Inside a servo, a small coupling must turn a potentiometer's shaft exactly with the output gear, without pushing it sideways, over 90° each way.
From the coupling's lower end (z = 0), the 3 mm brass shaft has a blade 1.4 mm thick that reaches z 2.7; the gear offers a socket 3.56 mm square with 0.6 mm corner radii from z 3.4 to 4.8, which below that widens evenly to 4.2 mm at z 0.1.
The two axes may be slightly out of line, any backlash shows up as steering error, and the shaft is pushed in from below at assembly. It works from -10 to 45 °C, and 100,000 are needed a year.

Turning without play and yielding sideways call for a spring grip on the blade and a firm hold in the gear. Acetal does both: it is springy, slides on brass without grease, and injection moulding makes the part in one piece.

The head is 3.6 mm square and 1.4 mm high. It is 0.04 mm larger than the socket and carries four small crush ribs, so it can't rock. A chamfer leads it in.

Two jaws hang from it, 3 mm wide and 0.7 mm thick. Their pads stand 1.3 mm apart, so the 1.4 mm blade pushes each out by 0.05 mm. As a cantilever about 2.65 mm long, each jaw presses with some 2 N. That removes the play but lets the blade slide along the jaws, and across them they bend.

Above the pads the jaws are relieved by 0.1 mm, so that only the pads touch. Sloped mouths open them as the blade enters. At 3 mm over the outsides, they have room to spread in the socket.

The part in OpenSCAD (millimetres):

```openscad
// Potentiometer driver. The jaws press on the blade with 2 N each: they slide on it, give sideways, and turn it without play.

$fn = 96;

LEAD_IN = 0.3;
RIB_R = 0.4;
RIB_BITE = 0.04;
DRIVER_L = 3.6;
DRIVER_W = 3.6;
DRIVER_R = 0.6;
DRIVER_PRESS = 0.04;
DRIVER_RIB_PITCH = 1.4;
DRIVER_HEAD_H = 1.4;
JAW_H = 3.4;
JAW_T = 0.7;
JAW_W = 3;
JAW_PAD_H = 1;
JAW_RELIEF = 0.1;
JAW_GRIP = 0.05;
POT_BLADE = 1.4;
EPS = 0.01;

inner = POT_BLADE / 2 + JAW_RELIEF;
pad = POT_BLADE / 2 - JAW_GRIP;

module head() {
    hull()
        for (x = [-1, 1], y = [-1, 1])
            translate([x * (DRIVER_L / 2 - DRIVER_R), y * (DRIVER_W / 2 - DRIVER_R), 0]) {
                cylinder(r = DRIVER_R, h = DRIVER_HEAD_H - LEAD_IN);
                translate([0, 0, DRIVER_HEAD_H - LEAD_IN])
                    cylinder(r1 = DRIVER_R, r2 = DRIVER_R - LEAD_IN, h = LEAD_IN);
            }
}

// Crush ribs that stand on a level.
module ribs(height, pitch_x, pitch_y) {
    for (x = [-1, 1], y = [-1, 1])
        translate([x * pitch_x / 2, y * pitch_y / 2, 0])
            cylinder(r = RIB_R, h = height);
}

module jaw() {
    rotate([90, 0, 90])
        linear_extrude(JAW_W, center = true)
            polygon([
                [inner + JAW_RELIEF, 0],
                [inner + JAW_T, 0],
                [inner + JAW_T, JAW_H + EPS],
                [inner, JAW_H + EPS],
                [inner, JAW_PAD_H + LEAD_IN],
                [pad, JAW_PAD_H],
                [pad, JAW_PAD_H / 2]
            ]);
}

union() {
    translate([0, 0, JAW_H]) {
        head();
        ribs(DRIVER_HEAD_H - LEAD_IN, DRIVER_L - DRIVER_PRESS + 2 * (RIB_BITE - RIB_R), DRIVER_RIB_PITCH);
    }
    jaw();
    mirror([0, 1, 0]) jaw();
}
```
